A friction brake in a small slide needs a screw that loads its spring, and always to the same force. Nobody should be able to adjust it in service.

Measure from the body's base face. The bore has an 11/16-24 thread 10.8 mm deep, drilled 16.5 mm, and narrows to 13.5 mm at a shoulder 12.5 mm up. The coil spring is 12.7 mm outside and 7.7 mm inside, 19.5 mm free, with a rate of 125 N/mm. Its upper end rests 18.2 mm above the base, and it must be held at 16 mm, which gives 437 N. The base is bolted flat to a plate, so nothing may stand out of it. The screw goes in by hand against the spring. We need 150 a year.

To give one fixed force, the screw tightens on the bore's shoulder. The spring's lower end then has to sit 2.2 mm above the base, far below that shoulder, so the screw becomes a cup round the coil. It is 12.3 mm long with a 2 mm floor and ends 0.2 mm inside the base.

The cup is bored 13.5 mm, 0.4 mm clear of the spring all round. A plain 16 mm nose above the 9 mm thread passes through the 16.5 mm tapping bore and lands on the shoulder.

The spring is met 3.5 mm before home, when 5.7 mm of thread is already in the body, so it starts easily by hand.

It is turned, threaded and hollowed in C45 in one chucking. The 6.35 mm hexagon is broached right through the floor. Its corners measure 7.3 mm, inside the coil's 7.7 mm, so the spring still has a full seat.

The model, in CadQuery:

```python
"""Drag screw, nose up; z = 0 is its lower end, which sits 0.2 mm above the body's base face."""

import math
import cadquery as cq

INCH = 25.4
MOUTH = 0.3  # chamfer on the nose's outer rim
DRAG_THREAD_D = 17.463  # 11/16-24
DRAG_BORE = 13.5
DRAG_SCREW_L, DRAG_THREAD_L, DRAG_NOSE_D, DRAG_FLOOR, DRAG_KEY = 12.3, 9, 16, 2, INCH / 4  # a cup round the spring


def turned(points):
    """A half section (radius, height), revolved about Z."""
    return cq.Workplane("XZ").polyline(points).close().revolve(360, (0, 0, 0), (0, 1, 0))


def hexagon(across_flats):
    return cq.Workplane("XY").polygon(6, across_flats / math.cos(math.pi / 6))


thread, nose = DRAG_THREAD_D / 2, DRAG_NOSE_D / 2
lead = thread - nose
screw = (
    turned([(0, 0), (nose, 0), (thread, lead), (thread, DRAG_THREAD_L - lead), (nose, DRAG_THREAD_L),
            (nose, DRAG_SCREW_L - MOUTH), (nose - MOUTH, DRAG_SCREW_L), (0, DRAG_SCREW_L)])
    .cut(cq.Workplane("XY", origin=(0, 0, DRAG_FLOOR)).circle(DRAG_BORE / 2).extrude(DRAG_SCREW_L - DRAG_FLOOR))
    .cut(hexagon(DRAG_KEY).extrude(DRAG_FLOOR))
)

result = screw
```
